The front lip of a scrubber's suction squeegee must let water in from ahead but hold the vacuum behind it. It is clamped against the front of a plastic plate, curved to a radius of 1,400 mm and 600 mm wide, by a metal strip and six M5 thumb screws spaced 4° apart about the middle. With the lip just touching the floor, the screws are 38 mm up, the plate's lower edge 20.7 mm and the beam above it 52.7 mm; in work the whole squeegee sinks 6 mm further. It drags over wet floors with grit and detergent, staff replace it by hand, and new machines take 400 a year.

The lip has to bend 6 mm within a free height of 20.7 mm and spring back, so it is soft natural rubber, 3 mm thick. It is cut flat from sheet and takes its curve from the plate when clamped, which spares a mould.

The blade is 52.2 mm high and stops 0.5 mm under the beam, so it cannot be pinched there. It covers 26° of the curve, about 630 mm across, and stands 15 mm past the plate at each end. Six 5.5 mm holes match the thumb screws.

A plain edge would push the water ahead of it. Six notches in the lower edge let it through, each about 9 mm wide at the floor, narrowing to 3 mm, and 11 mm high. They are taller than the 6 mm by which the squeegee sinks. Between them the edge stays on the floor and limits the air that gets in.

The model, in build123d:

```python
"""Front blade, drawn curved as it is clamped. The z axis is the axis of the curve; the lower edge, from which the brief's heights count, lies at z = 30."""

import math
from build123d import *

HEAVY = 6.35
CLEAR = {3: 3.4, 4: 4.5, 5: 5.5, 6: 6.6, 8: 9, 10: 11, 12: 13}  # clearance holes
CUT = Mode.SUBTRACT


def polar(radius, angles):
    return [(radius * math.cos(math.radians(a)), radius * math.sin(math.radians(a))) for a in angles]


RUBBER = 3
SQUEEGEE_LIFT = 30
BEAM_TOP = 89
BEAM_Z = BEAM_TOP - HEAVY
FRONT_R = 1400
FRONT_ARC = 13
BLADE_SCREWS = range(-10, 11, 4)
PEG_Z = 68


def rounded(corners, radius=0):
    """A polygon; a corner's third number is its radius."""
    with BuildSketch() as sketch:
        with BuildLine():
            Polyline(*[c[:2] for c in corners], close=True)
        make_face()
        for c in corners:
            if r := (c[2] if len(c) > 2 else radius):
                fillet(sketch.vertices().sort_by_distance((*c[:2], 0))[0], r)
    return sketch.sketch


def both(half):
    """The corners of an outline that is symmetric in x, from its right half."""
    return [*half, *[(-c[0], *c[1:]) for c in reversed(half)]]


def prism(plane, outline, start, end, mode=Mode.ADD):
    """Extrudes an outline between two offsets from a plane."""
    with BuildSketch(plane.offset(start)) as sketch:
        add(outline)
    extrude(sketch.sketch, end - start, dir=plane.z_dir, mode=mode)


def hoop(radius, t, z, angles):
    """A rolled strip about the z axis, between two heights and two angles."""
    with BuildSketch(Plane.XZ.rotated((0, 0, angles[0]))) as section:
        add(rounded([(radius, z[0]), (radius + t, z[0]), (radius + t, z[1]), (radius, z[1])]))
    revolve(section.sketch, Axis.Z, angles[1] - angles[0])


def radial(radius, z, angles):
    return [facing((x, y, z), (x, y, 0)) for x, y in polar(radius, angles)]


def drilled(places, d, depth=24):
    """Holes through a wall, each about the z axis of its place."""
    with Locations(*places):
        Cylinder(d / 2, depth, mode=CUT)


def facing(at, way):
    """A place whose z axis points that way, and whose x axis is level."""
    level = Vector(0, 0, 1).cross(Vector(way))
    return Plane(at, x_dir=level if level.length > 1e-6 else (1, 0, 0), z_dir=way).location


with BuildPart() as part:
    hoop(FRONT_R - RUBBER, RUBBER, (SQUEEGEE_LIFT, BEAM_Z - 0.5), (-FRONT_ARC, FRONT_ARC))
    drilled(radial(FRONT_R, PEG_Z, BLADE_SCREWS), CLEAR[5])
    for place in radial(FRONT_R, SQUEEGEE_LIFT, (-10, -6, -2, 2, 6, 10)):  # water passes these notches
        prism(Plane(place), rounded(both([(5, -1), (1.5, 11)])), -6, 2, CUT)

result = part.part
```
